This hollow shaft turns a lathe chuck at up to 5,000 rpm and passes 50 mm bar; 500 are needed a year. Measured rearward from the nose face, it carries: an ISO 702-1 A2-5 chuck with drive button, and Morse 6 centres; 90 mm bore bearings from 31 to 157, then a ring and M90 × 2 nut to 185; a rotor sleeve from 210 to 430, bored 84 in its first 45 mm and 83 in its last 45; 70 mm bore bearings from 467 to 507, then a ring, a wheel and an M70 × 2 nut to 549; and a hub for the chuck's cylinder from 551, with a 66 bore 33 long, two M6 set screws at 572 and M64 × 1.5 thread, stopping on the shaft's end at 601. A fixed cover surrounds it, bored 133.4 up to 15.6, 118.4 up to 24.6, then 104.4, with a drain gutter at 10 for what the shaft flings off. It takes 161 Nm, plus 4 kN at the nose, in coolant spray. Rings go on from behind.

Stiffness and lasting accuracy matter here, not strength: the smallest section between sleeve and nose, 83 over a 56 bore, sees 1.8 MPa at 161 Nm. I choose 42CrMo4, deep-hole drilled, turned, hardened at the nose, Morse taper and front journal, then ground.

The diameters fall from 90 through 84, 83, 80 and 70 to 66 and 64, so each part passes the seats behind its own. The bearing journals are 0.003 over size. The sleeve's seats are 0.04 over, to carry torque by shrinkage.

The 56 bore leaves 3 mm round the bar, but the draw tube of the chuck's cylinder must fit in there too. At 55 outside and 51 inside it has a 2 mm wall, and 0.5 of room on either side; a 4 mm wall would pass only 46 mm bar. At the nose, discs of 133, 118 and 104 run 0.2 from the cover. The 118 step also backs the M10 chuck threads: their core holes reach 19.5 deep, past the 15 thick front disc. Twelve M6 holes between them take balancing screws. Relief grooves let tools and grinding wheels run out at threads and shoulders.

The model, in build123d:

```python
"""Shaft, about z, which points to the rear; the nose face lies at z = -5."""

import math
from collections import namedtuple
from build123d import *

Pattern = namedtuple("Pattern", "d count start")
Turned = namedtuple("Turned", "outside inside grooves inner_grooves", defaults=((), ()))
PITCH = {4: 0.7, 5: 0.8, 6: 1, 8: 1.25, 10: 1.5, 12: 1.5, 20: 1.5}
CORE = {4: 3.3, 5: 4.2, 6: 5, 8: 6.8, 10: 8.5, 12: 10.5, 20: 18.5}
RELIEF_W = 2
THREAD_RELIEF_W = 4
COVE_R = 1.5
HUB_PLAY = 0.008
LOOSE = 0.1
JOURNAL_FIT = 0.003
ROTOR_SHRINK = 0.04
LEAD_IN_L = 2
LEAD_IN_D = 0.6
NOSE_D, NOSE_H, NOSE_ANGLE, FACE_D, FACE_Z = 82.563, 13, 7.125, 133, -5
CHUCK_HOLES = Pattern(104.8, 12, 0)
CHUCK_TAP_DEPTH = 15
TRIM_HOLES, TRIM_TAP_DEPTH = Pattern(CHUCK_HOLES.d, 12, 15), 12  # M6, for balancing screws
BUTTON_D = 15.9
BUTTON_ANGLE = 180
BUTTON_SEAT = 6
BUTTON_TAP_DEPTH = 10
OFFSET_R, OFFSET_D, OFFSET_DEPTH, OFFSET_ANGLES = 60.5, 4, 8, (148, 158, 168)  # drillings that offset part of the button's weight
TIP_Z = FACE_Z - NOSE_H
TIP_D = NOSE_D - 2 * NOSE_H * math.tan(math.radians(NOSE_ANGLE))
BORE_D, MOUTH_D, MORSE_D, MORSE_TAPER = 56, 65, 63.348, 19.18
MORSE_L = (MORSE_D - BORE_D) * MORSE_TAPER  # the taper runs out in the bore
DISC_Z = 10
STEP_D = 118
STEP_Z = 19
SHOULDER_D = 104
FRONT_D = 90
FRONT_W = 24
FRONT_Z = 26
SPACER_L = 30
REAR_D = 70
REAR_W = 20
REAR_Z = 462
REAR_SHOULDER_D = 80
RING_L = 10
FRONT_NUT_L = 18
SPACER_Z = FRONT_Z + 2 * FRONT_W
FRONT_RING_Z = SPACER_Z + SPACER_L + 2 * FRONT_W
FRONT_NUT_Z = FRONT_RING_Z + RING_L
REAR_RING_Z = REAR_Z + 2 * REAR_W
CORE_Z = 215
CORE_L = 200
SEAT_D = 84
REAR_SEAT_D = 83
SEAT_L = 45
SEAT_CONE = 3
SEAT_SHOULDER_D = 87
SLEEVE_END = 10
SLEEVE_Z = CORE_Z - SLEEVE_END
SLEEVE_L = CORE_L + 2 * SLEEVE_END
DRAIN_Z = 5
WHEEL_L = 18
WHEEL_Z = REAR_RING_Z + RING_L
REAR_NUT_Z = WHEEL_Z + WHEEL_L
HUB_Z = 546
HUB_SET_Z = 21
REGISTER_D = 66
REGISTER_L = 32
HUB_THREAD_D = 64
SHAFT_END_Z = 596
SET_GROOVE_D, SET_GROOVE_W = 64.5, 7  # the set screws bear here, clear of the register


def polar(r, angle):
    return r * math.cos(math.radians(angle)), r * math.sin(math.radians(angle))


CHUCK_XY = [polar(CHUCK_HOLES.d / 2, a) for a in range(0, 360, 360 // CHUCK_HOLES.count) if a != BUTTON_ANGLE]
BUTTON_XY, OFFSET_XY = polar(CHUCK_HOLES.d / 2, BUTTON_ANGLE), [polar(OFFSET_R, a) for a in OFFSET_ANGLES]


def corners(piece):
    """A turned piece's outside and inside as (diameter, z), with the chamfers cut."""
    outline = piece.outside + piece.inside[::-1]
    loop = [Vector(d / 2, z) for d, z, *_ in outline]
    sides = [], []
    for k, (_, _, *size) in enumerate(outline):
        ways = [(loop[n % len(loop)] - loop[k]).normalized() for n in (k - 1, k + 1)]
        ends = [loop[k] + way * size[0] for way in ways] if size else [loop[k]]
        sides[k >= len(piece.outside)].extend((round(2 * p.X, 3), round(p.Y, 3)) for p in ends)
    return sides[0], sides[1][::-1]


def section(piece):
    """Half the section of a turned piece, with its grooves."""
    outside, inside = corners(piece)
    with BuildSketch(Plane.XZ) as sketch:
        Polygon(*[(d / 2, z) for d, z in inside[:1] + outside + inside[:0:-1]], align=None)
        for grooves, way in ((piece.grooves, Align.MIN), (piece.inner_grooves, Align.MAX)):
            for d, z, width in grooves:
                with Locations((d / 2, z)):
                    Rectangle(10, width, align=(way, Align.MIN), mode=Mode.SUBTRACT)
    return sketch.sketch.faces()


def around(pattern):
    return PolarLocations(pattern.d / 2, pattern.count, pattern.start)


def tapped(size, depth):
    """Blind thread; the core hole goes three pitches further."""
    Hole(size / 2, depth)
    Hole(CORE[size] / 2, depth + 3 * PITCH[size])


def morse(depth):
    return MORSE_D - depth / MORSE_TAPER, TIP_Z + depth


def journal(d, start, thread_z):
    """A bearing seat that ends in a lead-in, ahead of its locknut's thread."""
    end = thread_z - THREAD_RELIEF_W
    return [(d + JOURNAL_FIT, start), (d + JOURNAL_FIT, end - LEAD_IN_L), (d - LEAD_IN_D, end), (d, thread_z)]


FRONT_THREAD_Z = FRONT_NUT_Z + 1, FRONT_NUT_Z + FRONT_NUT_L + 3
REAR_THREAD_Z = REAR_NUT_Z - 1, HUB_Z - 0.5
SEAT_END_Z = SLEEVE_Z + SLEEVE_L + 1
SHAFT = Turned(
    outside=[(TIP_D, TIP_Z, 1), (NOSE_D, FACE_Z),
             (FACE_D, FACE_Z, 0.5), (FACE_D, DISC_Z, 0.5),
             (STEP_D, DISC_Z), (STEP_D, STEP_Z, 0.5),
             (SHOULDER_D, STEP_Z), (SHOULDER_D, FRONT_Z, 0.5),
             *journal(FRONT_D, FRONT_Z, FRONT_THREAD_Z[0]), (FRONT_D, FRONT_THREAD_Z[1] - 1.5),
             (SEAT_SHOULDER_D, FRONT_THREAD_Z[1]), (SEAT_SHOULDER_D, SLEEVE_Z),
             (SEAT_D + ROTOR_SHRINK, SLEEVE_Z), (SEAT_D + ROTOR_SHRINK, SLEEVE_Z + SEAT_L),
             (REAR_SEAT_D + ROTOR_SHRINK, SLEEVE_Z + SEAT_L + SEAT_CONE), (REAR_SEAT_D + ROTOR_SHRINK, SEAT_END_Z),
             (REAR_SHOULDER_D, SEAT_END_Z + SEAT_CONE), (REAR_SHOULDER_D, REAR_Z, 0.5),
             *journal(REAR_D, REAR_Z, REAR_THREAD_Z[0]), (REAR_D, REAR_THREAD_Z[1] - 2),
             (REGISTER_D - HUB_PLAY, REAR_THREAD_Z[1]), (REGISTER_D - HUB_PLAY, HUB_Z + REGISTER_L - 1),
             (HUB_THREAD_D, HUB_Z + REGISTER_L), (HUB_THREAD_D, SHAFT_END_Z, 1)],
    inside=[(MOUTH_D, TIP_Z, 0.5), (MOUTH_D, FACE_Z),
            morse(NOSE_H + 1), morse(MORSE_L), (BORE_D, SHAFT_END_Z, 0.5)],
    grooves=[(FRONT_D - 3, FRONT_THREAD_Z[0] - THREAD_RELIEF_W, THREAD_RELIEF_W),
             (SEAT_D - 1, SLEEVE_Z, RELIEF_W),
             (REAR_D - 1, REAR_Z, RELIEF_W), (REAR_D - 3, REAR_THREAD_Z[0] - THREAD_RELIEF_W, THREAD_RELIEF_W),
             (SET_GROOVE_D, HUB_Z + HUB_SET_Z - SET_GROOVE_W / 2, SET_GROOVE_W),
             (HUB_THREAD_D - 2.2, HUB_Z + REGISTER_L, THREAD_RELIEF_W)])
COVES = [(FACE_D - 2 * COVE_R, DRAIN_Z), (FRONT_D - 1, FRONT_Z + COVE_R)]

with BuildPart() as shaft:
    revolve(section(SHAFT), Axis.Z)
    for d, z in COVES:
        with Locations((0, 0, z)):
            Torus(d / 2 + COVE_R, COVE_R, mode=Mode.SUBTRACT)
    with Locations((0, 0, FACE_Z)):
        with Locations(*CHUCK_XY):
            tapped(10, CHUCK_TAP_DEPTH)
        with around(TRIM_HOLES):
            tapped(6, TRIM_TAP_DEPTH)
        with Locations(BUTTON_XY):
            Hole((BUTTON_D + LOOSE) / 2, BUTTON_SEAT)
            tapped(6, BUTTON_SEAT + BUTTON_TAP_DEPTH)
        with Locations(*OFFSET_XY):
            Hole(OFFSET_D / 2, OFFSET_DEPTH)

result = shaft.part
```
